We need 3,000 a year of the first reduction wheel in a servo, driven by the motor at 5:1.

The motor pinion has 10 teeth of module 0.3, a 25 degree pressure angle and a profile shift of +0.3; its axis is 9 mm away. The wheel is carried by a second, smaller pinion, whose ground seat is 3.02 mm across and 1.0 mm long and enters from above.

Heights from the gear-case floor: the wheel's upper face is at 1.25 mm, against that pinion's teeth. Another wheel turns at 1.5 mm. Below, a flange 5.8 mm across reaches up to 0.2 mm. The output shaft, 6.2 mm across, stands 11 mm from the wheel's axis.

It turns at up to 4,000 rpm both ways, in grease. At stall the tooth force is 11 N and the wheel passes on 73 mN m.

Module and centre distance give 2 x 9 / 0.3 - 10 = 50 teeth. The profile is shifted in by 0.3 to suit the pinion, which leaves the wheel 15.42 mm across. It clears the output shaft by 11 - 3.1 - 7.71 = 0.19 mm.

The wheel lies in a slot, so it is a plain disc 0.9 mm thick: 0.15 mm above the flange and 0.25 mm below the next wheel.

Lewis gives 11 / (0.9 x 0.3 x 0.4) = about 100 MPa at the root. Steel bar bought already tempered, 42CrMo4, carries that without a furnace, in which so thin a disc could warp. It is turned, reamed and hobbed.

The bore is 3.00 mm, a press fit of 0.02 mm on the seat, with a 0.1 mm lead-in on the side where the pinion enters. Each tooth is thinned by 0.03 mm, so that a fine mesh on running fits does not bind.

The part in FreeCAD (millimetres):

```python
"""First wheel; z = 0 is its underside, 0.35 mm above the gear-case floor."""

from math import acos, cos, pi, radians, sin, tan
import FreeCAD as App
import Part
from FreeCAD import Vector

STAGES = [(0.3, 10, 50, 0.03), (0.3, 12, 48, 0.02), (0.4, 10, 35, 0.01), (0.5, 10, 34, 0.01)]
PRESSURE_ANGLE, SHIFT, TIP_CUT = 25, 0.3, 0.15
BORE_LEAD_IN = 0.1
FIRST_SEAT_D = 3
FIRST_WHEEL_W = 0.9


def tip_diameter(module, teeth, shift):
    return module * (teeth + 2 + 2 * shift - 2 * TIP_CUT * (shift > 0))


def toothed(module, teeth, shift, backlash):
    """An involute gear's face, with a tooth on +x."""
    a, pitch_r = radians(PRESSURE_ANGLE), module * teeth / 2
    base_r = pitch_r * cos(a)
    tip_r = tip_diameter(module, teeth, shift) / 2
    root_r = pitch_r + module * (shift - 1.25)
    low_r = max(base_r, root_r)

    def half_tooth(r):
        b = acos(min(base_r / r, 1))
        return (module * (pi / 2 + 2 * shift * tan(a)) - backlash) / (2 * pitch_r) + tan(a) - a - tan(b) + b

    def at(r, turn):
        return Vector(r * cos(turn), r * sin(turn), 0)

    flank, step = [low_r + (tip_r - low_r) * (k / 4) ** 1.5 for k in range(5)], 2 * pi / teeth
    tooth = []
    for side in (-1, 1):
        for radii in (flank[:3], flank[2:]):
            tooth.append(Part.Arc(*[at(r, side * half_tooth(r)) for r in radii]).toShape())
        if low_r > root_r:
            tooth.append(Part.makeLine(at(root_r, side * half_tooth(low_r)), at(low_r, side * half_tooth(low_r))))
    tooth.append(Part.Arc(*[at(tip_r, side * half_tooth(tip_r)) for side in (-1, 0, 1)]).toShape())
    tooth.append(Part.Arc(*[at(root_r, turn) for turn in (half_tooth(low_r), step / 2, step - half_tooth(low_r))]).toShape())
    edges = [edge.rotated(Vector(0, 0, 0), Vector(0, 0, 1), 360 * k / teeth) for k in range(teeth) for edge in tooth]
    return Part.Face(Part.Wire(Part.sortEdges(edges)[0]))


def wheel_face(stage):
    return toothed(STAGES[stage][0], STAGES[stage][2], -SHIFT, STAGES[stage][3])


stage = 0
width = FIRST_WHEEL_W
bore = FIRST_SEAT_D

wheel = wheel_face(stage).extrude(Vector(0, 0, width))
wheel = wheel.cut(Part.makeCylinder(bore / 2, width))
wheel = wheel.cut(Part.makeCone(bore / 2, bore / 2 + BORE_LEAD_IN, BORE_LEAD_IN, Vector(0, 0, width - BORE_LEAD_IN)))

result = wheel
Part.show(result)
```
